A boring head needs a sliding tool block that holds 12 mm h6 bars and, with only 16 mm of travel from centre, covers bores from 15 to 90 mm. It runs on the flat top of a 50 mm round body, in a 60 degree dovetail slot 9.5 mm deep. Its flanks, extended, are 15.5 mm apart at that face, but its lips are blunted to 17 mm. There is 0.02 mm of play a side until screws in the body press one lip, the gib, onto the block. A feed screw lies along the travel, 16 mm below the face, in an 18 mm channel open to the slot. With the block centred, measured in front of the spindle axis, the screw has a 17 mm dial from 23 to 17 mm, a 10 mm core with flat shoulders from 17 to 13 mm, and a 17.97 mm collar from 13 to 7 mm. The shoulders push the block with 200 N; the dial's face marks need an index. The cut is 400 N at 50 mm beyond the block, in coolant. Height above the face is limited to 35 mm; 3,000 are made yearly.

One bar hole cannot cover the range in 16 mm, so there are three. Two are axial, 15.5 mm apart: less than the travel, so their ranges overlap, yet with 3.5 mm of wall between them. The third runs across, 15 mm up and through both, for the largest bores. The axial holes are honed 20 mm deep, with a 2.5 mm run-out below for the stones.

Scalloped flanks narrow the 25 mm high nose to 28 mm, leaving 8 mm beside each hole for a short M8 clamp screw.

Under the foot, a tongue 3.98 mm thick and 11 mm wide straddles the screw's core. About 35 mm² of it bears, so 200 N gives 6 MPa. Slots 2 mm deep on each side let the wheel grind its faces and clear the collar. A 20 mm arch and the front slot clear the dial, and the index line runs up the dished front.

I turn and mill it from 42CrMo4, harden it to about 42 HRC against wear, grind the ways to suit the body, and satin chrome it with the ways, tongue and bar holes masked: 0.01 mm of plate on each face of the tongue would use up its 0.02 mm of play.

CAD program (build123d, mm):

```python
"""Slide."""

import math
from build123d import *

HEAD_D = 50
HEAD_R = HEAD_D / 2
CHAMFER = 1.5
EDGE = 0.5
RIM = 0.3  # on the rims that the moving slide lays bare
RELIEF_W, RELIEF_L, RELIEF_ANGLE = 2.5, 6, 18  # round-ended run-out for the wheel in each inside corner of the dovetails
WAY_W = 15.5
WAY_ANGLE = 60
FEED_DROP = 16  # the dial's axis under the sliding face
DISH_D, DISH_ANGLE = 32, 15  # conical recess round the dial, in body and slide
SLIDE_H, SLIDE_W = 25, 28
SCALLOP_R, SCALLOP_Z = 15, 17.5
FOOT_W, FOOT_H = 24, 8.5
WAY_PLAY = 0.02  # a side, ground to suit its body, before the gib is set
NECK_RELIEF = (8.6, 0.7)  # centre of the round end, from the middle of the sliding face
ARCH_D = 20  # room for the dial
TONGUE_W, TONGUE_H, SADDLE_D = 11, 3.5, 11  # the tongue under the foot straddles the screw in its groove
TONGUE_PLAY = 0.02  # between its ground faces and the groove's
SLOT_DEPTH, SLOT_FRONT, SLOT_REAR = 2, 3, 7  # across the foot, each side of the tongue: room for the wheel and the collar
BAR_D, BAR_EDGE = 12, 0.3  # H7, for 12 h6 boring bars
BAR_YS, CROSS_Z = (0, 15.5), 15
BAR_DEPTH, BAR_RELIEF_D, BAR_RELIEF_L = 20, 12.5, 2.5  # honed so deep, with a run-out for the stones below
CLAMP_D = 8
CLAMP_YS = (-BAR_YS[1], *BAR_YS)  # for the cross, centre and outer hole
CLAMP_MOUTH, CLAMP_SINK = 9, 60  # countersinks, which run out in the scallop
DIAL_Y = -23
DIAL_T = 6
GROOVE_W = 4
TICK_DEPTH = 0.15
TONGUE_Y, TONGUE_T = DIAL_Y + DIAL_T + GROOVE_W / 2, GROOVE_W - TONGUE_PLAY
SLOT_YS = (TONGUE_Y - GROOVE_W / 2 - SLOT_FRONT, TONGUE_Y + GROOVE_W / 2 + SLOT_REAR)
ARCH_Y = SLOT_YS[0] + SLOT_FRONT / 2
DISH_DEPTH = DISH_D / 2 * math.tan(math.radians(DISH_ANGLE))
UP = (Align.CENTER, Align.CENTER, Align.MIN)
DOWN = (Align.CENTER, Align.CENTER, Align.MAX)


def way_x(depth):
    """Half the width of the body's dovetail, so far under the sliding face."""
    return WAY_W / 2 + depth / math.tan(math.radians(WAY_ANGLE))


def way_depth(x):
    return (x - WAY_W / 2) * math.tan(math.radians(WAY_ANGLE))


def front(y, z):
    """A plane that looks toward the dial side."""
    return Plane((0, y, z), x_dir=(1, 0, 0), z_dir=(0, -1, 0))


def left(x, z):
    """A plane that looks toward the set screws' side; its x is the product's y."""
    return Plane((-x, 0, z), x_dir=(0, 1, 0), z_dir=(-1, 0, 0))


with BuildPart() as slide:
    with Locations((0, 0, -FOOT_H)):
        Cylinder(HEAD_R, FOOT_H + SLIDE_H, align=UP)
    with BuildSketch(Plane.XZ):  # scallops
        with Locations((SLIDE_W / 2 + SCALLOP_R, SCALLOP_Z)):
            Circle(SCALLOP_R)
            Rectangle(2 * SCALLOP_R, SLIDE_H, align=(Align.CENTER, Align.MIN))
        mirror(about=Plane.YZ)
    extrude(amount=HEAD_R, both=True, mode=Mode.SUBTRACT)
    chamfer(slide.faces().sort_by(Axis.Z)[-1].edges(), CHAMFER)
    with BuildSketch(Plane.XZ):  # dovetail
        Polygon((way_x(0) - WAY_PLAY, 0), (FOOT_W / 2, -way_depth(FOOT_W / 2 + WAY_PLAY)),
                (FOOT_W / 2, -FOOT_H), (HEAD_D, -FOOT_H), (HEAD_D, 0), align=None)
        mirror(about=Plane.YZ)
    extrude(amount=HEAD_R, both=True, mode=Mode.SUBTRACT)
    chamfer(slide.edges().filter_by(GeomType.CIRCLE).filter_by_position(Axis.Z, 0, 0), RIM)
    with BuildSketch(Plane.XZ):  # reliefs at its neck
        with Locations(Location(NECK_RELIEF, -RELIEF_ANGLE)), Locations((RELIEF_L / 2, 0)):
            SlotCenterToCenter(RELIEF_L, RELIEF_W)
        mirror(about=Plane.YZ)
    extrude(amount=HEAD_R, both=True, mode=Mode.SUBTRACT)
    with BuildSketch(Plane.XY.offset(-FOOT_H)):  # slots each side of the tongue
        with Locations((0, sum(SLOT_YS) / 2)):
            Rectangle(HEAD_D, SLOT_YS[1] - SLOT_YS[0])
        with Locations((0, TONGUE_Y)):
            Rectangle(HEAD_D, TONGUE_T, mode=Mode.SUBTRACT)
    extrude(amount=SLOT_DEPTH, mode=Mode.SUBTRACT)
    with BuildSketch(front(TONGUE_Y, -FOOT_H)):  # tongue
        Rectangle(TONGUE_W, TONGUE_H, align=(Align.CENTER, Align.MAX))
        with Locations((0, FOOT_H - FEED_DROP)):
            Circle(SADDLE_D / 2, mode=Mode.SUBTRACT)
    extrude(amount=TONGUE_T / 2, both=True)
    with Locations(front(-HEAD_R, -FEED_DROP)):  # dish and arch over the dial
        Cone(0, DISH_D / 2, DISH_DEPTH, align=DOWN, mode=Mode.SUBTRACT)
        Hole(ARCH_D / 2, HEAD_R + ARCH_Y)
    with BuildSketch(front(DISH_DEPTH - HEAD_R, -FEED_DROP) * Rot(DISH_ANGLE - 90, 0, 0)):  # index line, up the dish
        Rectangle(TICK_DEPTH * math.sqrt(2), TICK_DEPTH * math.sqrt(2), rotation=45)
    extrude(amount=DISH_D / 2, mode=Mode.SUBTRACT)
    with Locations(*[(0, y, SLIDE_H) for y in BAR_YS]):
        CounterSinkHole(BAR_D / 2, BAR_D / 2 + BAR_EDGE, BAR_DEPTH, 90)
        with Locations((0, 0, -BAR_DEPTH)):
            Cylinder(BAR_RELIEF_D / 2, BAR_RELIEF_L, align=DOWN, mode=Mode.SUBTRACT)
    with Locations(front(-HEAD_R, CROSS_Z)):
        CounterSinkHole(BAR_D / 2, BAR_D / 2 + EDGE, HEAD_D, 90)
    with Locations(left(HEAD_R, CROSS_Z)), Locations(*[(y, 0) for y in CLAMP_YS]):
        flare = (HEAD_R - SLIDE_W / 2) * math.tan(math.radians(CLAMP_SINK / 2))
        CounterSinkHole(CLAMP_D / 2, CLAMP_MOUTH / 2 + flare, HEAD_R, CLAMP_SINK)

result = slide.part
```
